Needed: the cam that closes the first clamp in a strapping machine's sealing head. The clamp grips the strap's end while the rest is pulled tight.

- It sits on a 17 mm shaft with a 5 mm key that stands 2 mm proud. At home the key points to the rear, and the shaft turns so that its rear side rises.
- A roller, 19 mm across and 6 mm wide, rides straight above the shaft. Its centre is 33.5 mm from the axis when the clamp is open.
- The clamp must rise 2.7 mm between 5° and 30° of turn, stay up until 243°, and be down by 268°.
- A spring in the clamp loads the roller with up to 600 N once the strap is gripped.
- The motor gives 12 Nm at most.
- Neighbouring cams leave 24 mm of shaft, and the roller's middle is 4 mm from the left end of it, seen from the front.
- Yearly quantity: 1,000.

The open position sets the base radius: 33.5 less the roller's 9.5 is 24 mm. Closed, the cam is 26.7 mm in radius.

The rise has only 25° of turn. It is made of two arcs that meet the dwells smoothly, and its steepest point is about twice the mean slope, or 12.4 mm per radian. At 600 N that takes 7.4 Nm, within the motor's 12 Nm.

A 6 mm wide roller under 600 N presses on the closed dwell with about 720 MPa of contact stress. Where the ramps round over into that dwell, the cam's radius is only 4.2 mm and the stress about 1,100 MPa. The cam is therefore case-hardened 16MnCr5, ground after hardening, and its 8 mm disc is wider than the roller.

The 28 mm hub is 24 mm long, so it fills its place on the shaft and spaces the next cam. It leaves 3.2 mm of wall over the keyway. The keyway is broached in a fixed position to the profile, which sets the timing.

The part in OpenSCAD (millimetres):

```openscad
// Front cam, with its shaft along z: at home x points to the rear and y up, and z = 0 is the left end.

$fn = 180;
eps = 0.01;

SHAFT_D = 17;
KEY = 5;
KEY_PLAY = 0.08;
CAM_T = 8;
CAM_HUB_D = 28;
CAM_R = 24;
ROLLER_D = 19;
BAR = 24;
PLUNGER_Z = CAM_R + ROLLER_D / 2;
FRONT_TIMING = [[5, 0], [30, 2.7], [243, 2.7], [268, 0]];

length = BAR;

function polar(r, angle) = r * [cos(angle), sin(angle)];

// Angle from the heading at p to the chord p-q: half of what the arc turns.
function swing(p, heading, q) =
    let (t = polar(1, heading), d = q - p)
    atan2(cross(t, d), t * d);

// Points of the arc that leaves p along heading and ends at q, without p itself.
function tangent_arc(p, heading, q) =
    let (half = swing(p, heading, q),
         n = max(4, ceil(abs(half) * $fn / 180)))
    [for (i = [1 : n])
        p + polar(norm(q - p) * sin(half * i / n) / sin(half), heading + half * i / n)];

// Two arcs, tangent to each other and to the dwells at both ends.
function ramp(p0, a0, p1, a1) =
    let (t0 = polar(1, a0 - 90),
         t1 = polar(1, a1 - 90),
         d = p1 - p0,
         along = d * (t0 + t1),
         bend = 2 * (1 - t0 * t1),
         reach = (sqrt(along * along + bend * (d * d)) - along) / bend,
         middle = (p0 + p1 + (t0 - t1) * reach) / 2,
         heading = a0 - 90 + 2 * swing(p0, a0 - 90, middle))
    concat(tangent_arc(p0, a0 - 90, middle), tangent_arc(middle, heading, p1));

function roller_path(stations) =
    let (last = stations[len(stations) - 1])
    [for (i = [0 : len(stations) - 1])
        let (from = i == 0 ? last + [0, 360] : stations[i - 1],
             to = stations[i],
             p0 = polar(from[0], from[1]),
             p1 = polar(to[0], to[1]))
        each from[0] == to[0]
            ? tangent_arc(p0, from[1] - 90, p1)
            : ramp(p0, from[1], p1, to[1])];

// The roller's centre runs on dwells and two-arc ramps through [radius, polar angle], clockwise; the cam lies inside that path.
module cam_face(stations) {
    offset(delta = -ROLLER_D / 2)
        polygon(roller_path(stations));
}

module bar_cam_face(timing) {
    cam_face([for (t = timing) [PLUNGER_Z + t[1], 90 - t[0]]]);
}

module hub() {
    cylinder(d = CAM_HUB_D, h = length);
}

module bore() {
    translate([0, 0, -eps])
        cylinder(d = SHAFT_D, h = length + 2 * eps);
}

module keyway() {
    translate([0, -(KEY + KEY_PLAY) / 2, -eps])
        cube([SHAFT_D / 2 + 2.3, KEY + KEY_PLAY, length + 2 * eps]);
}

difference() {
    union() {
        linear_extrude(height = CAM_T)
            bar_cam_face(FRONT_TIMING);
        hub();
    }
    bore();
    keyway();
}
```
